- The layer that touches and seals on the load of a 160 kg vacuum gripper.
- Datum: centre of the face. It is glued to a thicker foam layer of 300 × 350, R15, which has 20 mm air holes on a centred grid: 7 in x, 39 apart, and 8 in y, 40 apart.
- Holding force: 3,140 N at −60 kPa.
- Goods may cover only some cells. The foam between a covered and an open cell then takes up to 75 kPa from the side, the most that the ejectors draw, and must not fold.
- Tops carry dust, tape and film edges. The thick layer, of the same foam, gives about half of the travel.
- It wears and is replaced with its pad. 120 a year for new tools, plus spares; no moulds.

3,140 N at 60 kPa needs 523 cm². Cells of 31 × 32 mm, R4, one over each air hole, give 56 × 978 mm² = 548 cm².

That leaves webs of 8 mm, and their height decides whether they stand. Held at top and bottom, a web 13 mm high sees 0.075 × 13² / 12 = 1.06 N·mm per mm. At 25 mm it would see 3.7 times that. So this layer is 13 mm thick and leaves about half of the travel to the one above. The bending is still high for soft foam, so a proof load has to confirm it.

Round the cells is a rim of 17.5 mm at the sides and 19 at the ends, which seals the pad's edge.

The material is closed-cell EPDM, since open cells would leak through the webs. The laser cuts it from sheet without a tool.

The part in FreeCAD (millimetres):

```python
"""Foam face."""

import FreeCAD as App
import Part
from FreeCAD import Vector

PAD_W, PAD_L, PAD_R = 300, 350, 15
FACE_T = 13
CELL_COLUMNS, CELL_ROWS, CELL_PITCH_X, CELL_PITCH_Y, CELL_WEB, CELL_R = 7, 8, 39, 40, 8, 4  # suction cells, 548 cm2 in all
CELL_W, CELL_L = CELL_PITCH_X - CELL_WEB, CELL_PITCH_Y - CELL_WEB
CELLS = [((i - (CELL_COLUMNS - 1) / 2) * CELL_PITCH_X, (j - (CELL_ROWS - 1) / 2) * CELL_PITCH_Y) for j in range(CELL_ROWS) for i in range(CELL_COLUMNS)]


def rounded_block(width, length, radius):
    block = Part.makeBox(width, length, FACE_T, Vector(-width / 2, -length / 2, 0))
    uprights = [e for e in block.Edges if e.BoundBox.ZLength > FACE_T / 2]
    return block.makeFillet(radius, uprights)


foam = rounded_block(PAD_W, PAD_L, PAD_R)
cell = rounded_block(CELL_W, CELL_L, CELL_R)
foam = foam.cut([cell.translated(Vector(x, y, 0)) for x, y in CELLS])

result = foam
Part.show(result)
```
